This body nods ±120° in the fork of a robot's wrist and carries the tool flange. Datum: where the two axes cross; x toward the tool, y along the nodding axis.
- Fork: cheeks at y = ±38, floor at x = -71.
- Two journals: 70 mm pilots seating at y = ±31, each held by six M5 on a 59 circle, at 45° to 315° from x in steps of 54°.
- Flange bearings: a pair, 55 outside, together 26 wide, plus a 0.5 shim, ending near the front face at x = 64.
- Front cap: 73 across, six M3 on 65, with a 55 x 1.5 O-ring round the bearings.
- Inside: two meshing mitre gears, 48.5 across, on the two axes, in oil.

Peak torque about y is 90 Nm. 3,000 a year.

Two bores that cross at right angles, closed all round to hold oil, make a T-shaped hollow. That suits a sand casting round a core. Ductile iron expands much like the steel bearings, so their fits hold when warm.

Outside it is a barrel, 96 across, about the nodding axis, with a 73 mm nose. The sides are milled at ±36, which leaves 2 mm to each cheek, and at full tilt the nose clears the fork's floor by 7, and the cap on it by 3.

The 50 and 49.5 mm bores let the mitre gears pass. The nose bore steps up to 55 for the bearings and keeps 9 mm of wall, enough for the M3 threads. A shallow recess round its mouth takes the O-ring.

The M5 holes leave a 90° gap toward the nose, because a hole there would break into the front bore. At 90 Nm each screw has to hold 90 / 0.0295 / 6 = 510 N by friction, which takes about 3.4 kN of clamping.

The part in build123d (millimetres):

```python
"""Tilt body."""

import math
from functools import cache
from typing import NamedTuple
from build123d import *

class Cut(NamedTuple):
    """A machined feature that opens toward way. A face lies at its places and clears depth above them; all others go depth down from there.
    kind: face, pocket, groove, seat (a bored fit), slot, spot, drill, ream, tap or fine tap.
    size: a diameter, (length, width, corner), a groove's two diameters, or a slot's (length, width, direction)."""
    kind: str
    size: object
    depth: float
    places: list
    way: tuple


class RingSeat(NamedTuple):
    """An O-ring on a pilot: the pilot's diameter, the cord, and the height of its middle."""
    pilot: float
    cord: float
    height: float

    @property
    def size(self):
        return self.pilot - 2 * self.cord, self.cord

    def steps(self, land):
        """The land before the groove and the groove, as (diameter, end)."""
        return (land, self.height - 0.7 * self.cord), (self.pilot - 2 * SQUEEZED * self.cord, self.height + 0.7 * self.cord)


FORE = (1, 0, 0)
LEFT = (0, 1, 0)
RIGHT = (0, -1, 0)
UP = (0, 0, 1)
CENTRE = [(0, 0)]


def ring(diameter, angles, centre=(0, 0)):
    return [(centre[0] + diameter / 2 * math.cos(math.radians(a)), centre[1] + diameter / 2 * math.sin(math.radians(a))) for a in angles]


def on_x(x, points):
    return [(x, y, z) for y, z in points]


def on_y(y, points):
    return [(x, y, z) for x, z in points]


PITCH = {3: 0.5, 4: 0.7, 5: 0.8, 6: 1, 8: 1.25, 10: 1.5, 12: 1.75, 16: 2, 20: 2.5}
FINE_PITCH = 1.5
JOURNAL = 0.01
SLIP = 0.04
LEAD_IN = 0.5
DRILL_POINT = 140
SHIM = 0.5
SQUEEZED = 0.8
TILT_SIDE = 36
TILT_FRONT = 64
TILT_SEAT = 31
JOURNAL_RING = RingSeat(70, 1.5, 33.4)
TRUNNION_SCREWS = ring(59, range(45, 316, 54))
NOSE_ACROSS = 73
NOSE_RING = (55, 1.5)
CAP_CIRCLE = 65
CAP_SCREWS = ring(CAP_CIRCLE, range(30, 360, 60))
ANGULAR_7006 = (30, 55, 13)


def axis_at(point, way, across=None):
    """A frame whose Z runs along way."""
    return Plane(point, across or (LEFT if abs(way[0]) > 0.9 else FORE), way).location


def spun(profile, point=(0, 0, 0), way=UP):
    """A (radius, height) profile revolved about way."""
    with BuildPart() as solid:
        with BuildSketch(Plane.XZ):
            Polygon(*profile, align=None)
        revolve(axis=Axis.Z)
    return axis_at(point, way) * solid.part


def rod(diameter, start, end, point=(0, 0, 0), way=UP):
    return axis_at(point, way) * Solid.make_cylinder(diameter / 2, end - start, Plane.XY.offset(start))


def pad(size, high, top, way, draft=0, across=None):
    """A rounded rectangle (length, width, corner) at top, which widens by its draft over high below it."""
    grow = high * math.tan(math.radians(draft))
    with BuildPart() as solid:
        with BuildSketch():
            RectangleRounded(*size)
        if draft:
            with BuildSketch(Plane.XY.offset(-high)):
                RectangleRounded(size[0] + 2 * grow, size[1] + 2 * grow, size[2] + grow)
            loft(ruled=True)
        else:
            extrude(amount=-high)
    return axis_at(top, way, across) * solid.part


def draft_end(point, way, pull):
    """Trims the end toward way of the casting that is being built, so that it falls away from the parting through point."""
    for lean in (0.018, -0.018):
        split(bisect_by=Plane(point, z_dir=Vector(way) + Vector(pull) * lean), keep=Keep.BOTTOM)


def pitch_of(cut):
    return FINE_PITCH if cut.kind == "fine tap" else PITCH[cut.size]


def cutter(cut):
    """What one cut takes away, with its place at the origin and its way along Z."""
    top, floor = (cut.depth, 0) if cut.kind == "face" else (0, -cut.depth)
    if cut.kind == "groove":
        return rod(cut.size[1], floor, top) - rod(cut.size[0], floor, top)
    if cut.kind == "slot":
        along = toward(axis_at((0, 0, 0), cut.way).inverse(), cut.size[2])
        with BuildPart() as slot:
            with BuildSketch():
                SlotOverall(*cut.size[:2], rotation=math.degrees(math.atan2(along.Y, along.X)))
            extrude(amount=floor)
        return slot.part
    if isinstance(cut.size, tuple):
        return pad(cut.size, cut.depth, (0, 0, top), UP)
    r, point = cut.size / 2, 1 / math.tan(math.radians(DRILL_POINT / 2))
    if cut.kind == "seat":
        return spun([(0, 0), (r + LEAD_IN, 0), (r, -LEAD_IN), (r, floor), (0, floor)])
    if cut.kind in ("drill", "ream"):
        return spun([(0, 0), (r, 0), (r, floor), (0, floor - r * point)])
    if cut.kind.endswith("tap"):
        core, end = r - pitch_of(cut) / 2, floor - 2 * pitch_of(cut)
        return spun([(0, 0), (r, 0), (r, floor), (core, floor), (core, end), (0, end - core * point)])
    return rod(cut.size, floor, top)


def machine(cuts):
    """Takes the cuts from the part that is being built."""
    tools = [axis_at(place, cut.way) * tool for cut in cuts for tool in [cutter(cut)] for place in cut.places]
    if tools:
        add(tools, mode=Mode.SUBTRACT, clean=False)


FLANGE_SEAT, NOSE_GROOVE = 2 * ANGULAR_7006[2] + SHIM, SQUEEZED * NOSE_RING[1]
TILT_CUTS = [
    *(cut for way in (LEFT, RIGHT) for cut in (
        Cut("face", 150, 10, on_y(way[1] * TILT_SIDE, CENTRE), way),
        Cut("seat", JOURNAL_RING.pilot + SLIP / 2, TILT_SIDE - TILT_SEAT, on_y(way[1] * TILT_SIDE, CENTRE), way),
        Cut("pocket", 50, TILT_SEAT + 0.5, on_y(way[1] * TILT_SEAT, CENTRE), way),
        Cut("tap", 5, 9.5, on_y(way[1] * TILT_SEAT, TRUNNION_SCREWS), way))),
    Cut("face", 80, 10, on_x(TILT_FRONT, CENTRE), FORE),
    Cut("pocket", NOSE_RING[0] + 4, NOSE_GROOVE, on_x(TILT_FRONT, CENTRE), FORE),
    Cut("seat", ANGULAR_7006[1] - JOURNAL, FLANGE_SEAT - NOSE_GROOVE, on_x(TILT_FRONT - NOSE_GROOVE, CENTRE), FORE),
    Cut("tap", 3, 10, on_x(TILT_FRONT, CAP_SCREWS), FORE),
    Cut("pocket", 49.5, 26, on_x(TILT_FRONT - FLANGE_SEAT, CENTRE), FORE),
]


@cache
def tilt_body_casting():
    with BuildPart() as tilt:
        add(spun([(0, -40), (42.4, -40), (48, -33), (48, 33), (42.4, 40), (0, 40)], way=LEFT))
        add(rod(NOSE_ACROSS, 0, TILT_FRONT + 4, way=FORE))
        for way, reach in ((LEFT, TILT_SIDE), (RIGHT, TILT_SIDE), (FORE, TILT_FRONT)):
            draft_end(Vector(way) * (reach + 3), way, UP)
    return tilt.part


def toward(frame, way):
    return (frame * Pos(way)).position - frame.position


with BuildPart() as tilt:
    add(tilt_body_casting())
    machine(TILT_CUTS)

result = tilt.part
```
